- A servo motor's rear bearing must slide lengthwise as the shaft warms. This sleeve gives it a lasting seat in an aluminium hub.
- Datum: the hub's inner shoulder; distances run toward the bearing.
- Hub: 58 bore, about 66 outside, 19.2 deep, with a 38 opening in the shoulder; up to 90 °C.
- Bearing: 52 outside, from 4.2 to 19.2; up to 1.5 kN radial from a belt.
- Wave washer behind the bearing: 51.5 outside, 43 inside, 2.2 high when fitted, pushing with 100 N.
- A coupling of 27 diameter turns in the middle.
- Needed: 20,000 a year.

A bearing ring that slides and creeps would wear an aluminium bore, and a hot aluminium bore would also open round it. A C45 sleeve, turned from tube, resists the wear and grows at the bearing's own rate.

It is pressed in 0.08 mm tight. Aluminium outgrows steel over 58 mm by about 0.04 mm at 90 °C, so about half the grip is left.

The seat is turned to 52.04 mm. Pressing closes it by about 0.022 mm, which leaves the ring a sliding fit of some 0.018 mm. Seat and outside are turned in one chucking, so that they run true to each other.

A 2 mm lip at the shoulder end carries the wave washer. Its 42 mm bore supports the washer over its full width and stays well clear of the coupling. Both ends have 0.5 mm lead-ins outside for the press.

The model, in CadQuery:

```python
"""Rear liner."""

import cadquery as cq

REAR_BEARING_AT = 54
LINER_PRESS = 0.08
RING_SLIDES = 0.018
LINER_CLOSES = 0.022
LEAD_IN = 0.5
REAR_HUB_AT = 54
REAR_LINER_D, LINER_LIP, LINER_LIP_D = 58, 2, 42
REAR_BEARING = (20, 52, 15)
REAR_WAVE = (51.5, 43, 0.6, 2.2)


def sleeve_outside(d, length):
    r = (d + LINER_PRESS) / 2
    return [(r - LEAD_IN, 0), (r, LEAD_IN), (r, length - LEAD_IN), (r - LEAD_IN, length)]


REAR_SEAT_R = (REAR_BEARING[1] + RING_SLIDES + LINER_CLOSES) / 2
REAR_LINER_END = REAR_BEARING_AT + REAR_BEARING[2] + REAR_WAVE[3] + LINER_LIP
REAR_LINER_L = REAR_LINER_END - REAR_HUB_AT
REAR_LINER_BORE = [(REAR_SEAT_R + LEAD_IN, REAR_LINER_L), (REAR_SEAT_R, REAR_LINER_L - LEAD_IN), (REAR_SEAT_R, LINER_LIP),
                   (LINER_LIP_D / 2, LINER_LIP), (LINER_LIP_D / 2, 0)]

liner = (
    cq.Workplane("XZ")
    .polyline([*sleeve_outside(REAR_LINER_D, REAR_LINER_L), *REAR_LINER_BORE])
    .close()
    .revolve(360, (0, 0, 0), (0, 1, 0))
)

result = liner
```
